Needed: 200 left shins a year for a posed toy robot, each linking a knee hinge to a ball ankle. From the knee axis, x is outward from the figure's middle, y back, z up.

The thigh's knee block spans x = 5.6 to 14.5. Its flat bottom is at z = −7 and reaches forward to y = −6.7; its rear lower corner is 8.4 mm from the axis. Its outer face has a recess 9.6 mm across and 1 mm deep. The knee pin points inward from x = 13.8 and has a knurled end, 7 × 3.4 mm, to be held here. The foot grips a 6 mm ball at x = 9.5, z = −23.9, through an opening that narrows to 4.7 mm at x = 11.4. The foot's outer face is at x = 14.25; its instep has an 8.05 mm radius about the ball. Only its sole runs further out, under the shin, with a hollow of 7.5 mm radius about the ball. The other shin begins at x = −0.3. The leg must stop with the knee block as given here. Pupils may push the foot with 10 N or pull it with 90 N.

Knee block and foot both fill the space inside, so the shin is a slab outside them, 3.2 mm thick from x = 14.8, with a front wall between the two. It is sintered PA12, with the ball in one piece.

The slab is thinner than the pin's 3.4 mm end. A 1 mm boss in the thigh's recess makes up the depth and leaves 0.8 mm of outer skin.

The front wall is 4.8 mm thick. Its top, at z = −7, catches the knee block when the leg is fully unfolded. Hollows of 8.9 mm about the knee and 8.6 mm about the ankle let the block's rear corner and the instep pass.

The ball stands on a 4 mm stem, flared toward the slab, which leaves 0.35 mm for a sideways rock where the foot's opening narrows to 4.7 mm. That stem is the weak spot: with only a short flare from x = 14.2, a 90 N pull would give 90 × 4.7 / 6.28 = 67 MPa, more than PA12's roughly 48 MPa. So the flare starts at x = 12 and widens evenly from 4 mm to 5.2 mm at the slab. The worst section, near x = 13, is then 4.43 mm thick and sees 90 × 3.5 / 8.53 = 37 MPa. The foot's designer is asked to make the opening also clear 6.3 mm across, centred on the ball, from x = 12.9 outward, or the thicker stem takes away the rock.

The part in CadQuery (millimetres):

```python
"""Left shin."""

import math

import cadquery as cq

GAP = 0.3  # between the faces of two links
EDGE_R = 0.3  # softened edges
BEVEL = 1.2  # outer rim of the slab
LEAD_IN = 0.3
STUB_D, STUB_L = 7, 3.4  # the knee pin's knurled end, pressed in warm like an insert
STUB_GRIP = 0.1  # tight in its pocket before the knurl is raised
BOSS_H, BOSS_WALL = 1, 1  # round that pocket
ANKLE_X, BALL_D, STEM_D = 9.5, 6, 4
FLARE_X = 12  # from here the stem widens evenly to the slab, for the pull on the foot
KNEE_X1 = 14.5
KNEE_Z = -24
KNEE_BOTTOM = -31
LEG_X0, LEG_X1 = 0.3, 18
SHIN_L, SLAB_W, SLAB_TOP_FRONT, SLAB_TOP_BACK = 23.9, 13.6, 5.9, 4.5
WALL_T, KNEE_SWEEP_R, ANKLE_SWEEP_R, GUSSET_R = 4.8, 8.9, 8.6, 1.6
NOTCH = [(5.9, -10.4), (4.4, -12.4), (1.2, -13.4)]  # (x, z)
SLAB_CORNER = 1
SLAB_X0 = KNEE_X1 + GAP


def pocket():
    """The hole for the knee pin's knurled end, chamfered at its mouth."""
    r, mouth = (STUB_D - STUB_GRIP) / 2, LEAD_IN / 2
    return (
        cq.Workplane("XY", origin=(SLAB_X0 - BOSS_H, 0, 0))
        .polyline([(0, 0), (0, r + mouth), (mouth, r), (STUB_L, r), (STUB_L, 0)])
        .close()
        .revolve(360, (0, 0), (1, 0))
    )


def boss():
    """The boss under the knee pin's seat."""
    return (
        cq.Workplane("YZ", origin=(SLAB_X0 - BOSS_H, 0, 0))
        .circle(STUB_D / 2 + BOSS_WALL)
        .extrude(BOSS_H)
    )


def ball_stud():
    """The ankle ball with its stem, which runs to the slab."""
    ball_r, stem_r, stem_l = BALL_D / 2, STEM_D / 2, SLAB_X0 - ANKLE_X
    return (
        cq.Workplane("XY", origin=(ANKLE_X, 0, -SHIN_L))
        .moveTo(-ball_r, 0)
        .threePointArc((0, ball_r), (math.sqrt(ball_r**2 - stem_r**2), stem_r))
        .lineTo(FLARE_X - ANKLE_X, stem_r)
        .lineTo(stem_l, stem_r + 2 * LEAD_IN)
        .lineTo(stem_l, 0)
        .close()
        .revolve(360, (0, 0), (1, 0))
    )


def outer_edges(part):
    """The edges that a finger can feel: convex and not tangent."""
    found = []
    for edge in part.Edges():
        faces = [f for f in part.Faces() if any(edge.isSame(e) for e in f.Edges())]
        at = edge.positionAt(0.5)
        a, b = faces[0].normalAt(at), faces[-1].normalAt(at)
        if a.getAngle(b) > math.radians(20) and not part.isInside(at + (a - b).normalized() * 0.02):
            found.append(edge)
    return found


half, wall_top = SLAB_W / 2, KNEE_BOTTOM - KNEE_Z

# front wall, hollowed above for the knee and below for the foot
knee_sweep = cq.Workplane("YZ").circle(KNEE_SWEEP_R).extrude(SLAB_X0)
arch = (
    cq.Workplane("YZ", origin=(0, 0, -SHIN_L))
    .circle(ANKLE_SWEEP_R)
    .extrude(SLAB_X0)
    .faces(">X")
    .edges()
    .fillet(GUSSET_R)
)
# notch in its inner corner
notch = (
    cq.Workplane("XZ")
    .moveTo(*NOTCH[0])
    .threePointArc(NOTCH[1], NOTCH[2])
    .lineTo(0, NOTCH[-1][1])
    .lineTo(0, 0)
    .lineTo(NOTCH[0][0], 0)
    .close()
    .extrude(SLAB_W)
)
wall = (
    cq.Workplane("YZ", origin=(LEG_X0, 0, 0))
    .moveTo(-half, -SHIN_L)
    .rect(WALL_T, SHIN_L + wall_top, centered=False)
    .extrude(SLAB_X0 - LEG_X0)
    .cut(knee_sweep)
    .cut(arch)
    .cut(notch)
)

# side slab, round about the ankle
shin = (
    cq.Workplane("YZ", origin=(SLAB_X0, 0, 0))
    .moveTo(-half, -SHIN_L)
    .threePointArc((0, -SHIN_L - half), (half, -SHIN_L))
    .lineTo(half, SLAB_TOP_BACK - SLAB_CORNER)
    .lineTo(half - SLAB_CORNER, SLAB_TOP_BACK)
    .lineTo(SLAB_CORNER - half, SLAB_TOP_FRONT)
    .lineTo(-half, SLAB_TOP_FRONT - SLAB_CORNER)
    .close()
    .extrude(LEG_X1 - SLAB_X0)
    .faces(">X")
    .edges()
    .chamfer(BEVEL)
    .union(wall)
)
shin = shin.newObject(outer_edges(shin.solids().val())).fillet(EDGE_R)

result = shin.union(boss()).cut(pocket()).union(ball_stud())
```
